Air must not pass round the two fixed dividers in our rotary actuator, one seal to each, 40,000 a year. Take the shaft axis and the chamber's middle, z=0, as datum, with y running out along the divider.

The seal sits in a groove 2 mm wide round a flat web. The web reaches from y=7.05 to 14.45 and is 26.4 mm long, with 0.3 mm corner radii. It has to close against a turning, polished 10 mm hub, a 33 mm bore and end walls at z=±15.25; the bore's corners have 2 mm radii.

The housing's joint leaves a vee in the bore, 0.35 mm deep, centred 0.75 mm from the middle and running out over 1.3 mm each way. The worker may fit the seal either end first, and slides it along the bore with grease.

Pressure is up to 1 MPa from either side, 1.5 on test, at 5 to 60 °C.

One closed loop leaves no ends to leak, so I mould it in nitrile to the outline of hub, bore and end walls.

- The section is 2.3 mm high, and web and chamber walls leave it 2.05 mm. That gives 0.25 mm of squeeze, about 11 %.
- It is 1.6 mm wide in the 2 mm groove, so the squeezed rubber has room.
- The outer 1 mm narrows to a land 0.4 mm wide. The narrow land lowers the force on the turning hub and when the seal slides in.
- On the bore side a crest rises 0.35 mm to fill the joint's vee. It runs flat from 0.75 mm on one side of the middle to 0.75 mm on the other, so it meets the joint whichever end leads. Ramps 1.3 mm long bring it through the bore. The half of the crest that misses the vee meets plain bore, and is squeezed up to 0.6 mm there, 23 % of its 2.65 mm. Its section of 3.6 mm² still has room in the 4.1 mm² between groove and bore.

The compression mould parts at a side face. Flash therefore stays off the sealing land. The land stands 1 mm proud of that face all round, so the cavity is undercut: the core must leave with the other plate, and the loop is then peeled inward out of the cavity.

The model, in FreeCAD:

```python
"""Stopper seal. A loop that presses on bore, hub and both end walls."""

import math

import FreeCAD as App
import Part
from FreeCAD import Vector

lead = 0.3
split = 18
bore_d, hub_d, chamber_from, chamber_to, corner_r = 33, 10, 3.5, 34, 2
bore_lead, bore_lead_len = 0.35, 1.3  # 15 degree lead-in of each housing half, wider than the seal except at its crest
crest_h = bore_lead  # every seal rises to the bottom of the vee that the two lead-ins form, and keeps its squeeze there
seal_w, seal_h, seal_squeeze, seal_land, seal_lip = 1.6, 2.3, 0.25, 0.4, 1
bore_r = bore_d / 2
hub_r = hub_d / 2
chamber_len, chamber_mid = chamber_to - chamber_from, (chamber_from + chamber_to) / 2
groove_depth = seal_h - seal_squeeze


def seal_line(x, proud):
    """The section between hub, end walls and bore, grown by proud; z = 0 is its middle. The crest meets the joint whichever end leads."""
    near, far, end, joint = hub_r - proud, bore_r + proud, chamber_len / 2 + proud, chamber_mid - split
    radius = corner_r + proud
    bulge = radius * (1 - math.sqrt(0.5))
    half = [
        (near, end),
        (far - radius, end),
        (far - bulge, end - bulge),  # middle of the rounded corner
        (far, end - radius),
        (far, joint + bore_lead_len),
        (far + crest_h, joint),
    ]
    p = [Vector(x, y, z) for y, z in half] + [Vector(x, y, -z) for y, z in half[::-1]]
    edges = [
        Part.LineSegment(p[0], p[1]),
        Part.Arc(p[1], p[2], p[3]),
        Part.LineSegment(p[3], p[4]),
        Part.LineSegment(p[4], p[5]),
        Part.LineSegment(p[5], p[6]),
        Part.LineSegment(p[6], p[7]),
        Part.LineSegment(p[7], p[8]),
        Part.Arc(p[8], p[9], p[10]),
        Part.LineSegment(p[10], p[11]),
        Part.LineSegment(p[11], p[0]),
    ]
    return Part.Wire([e.toShape() for e in edges])


def groove_floor():
    """The web of a stopper, which its seal goes round."""
    width, height = bore_r - hub_r - 2 * groove_depth, chamber_len - 2 * groove_depth
    corner = Vector(-seal_w, (hub_r + bore_r - width) / 2, -height / 2)
    web = Part.makeBox(2 * seal_w, width, height, corner)
    return web.makeFillet(lead, [e for e in web.Edges if abs(e.CenterOfMass.x) < 1e-6])


rows = [(-seal_w / 2, seal_lip), (-seal_land / 2, 0), (seal_land / 2, 0), (seal_w / 2, seal_lip)]
seal = Part.makeLoft([seal_line(x, seal_squeeze - inset) for x, inset in rows], True, True)
seal = seal.cut(groove_floor())

result = seal
Part.show(result)
```
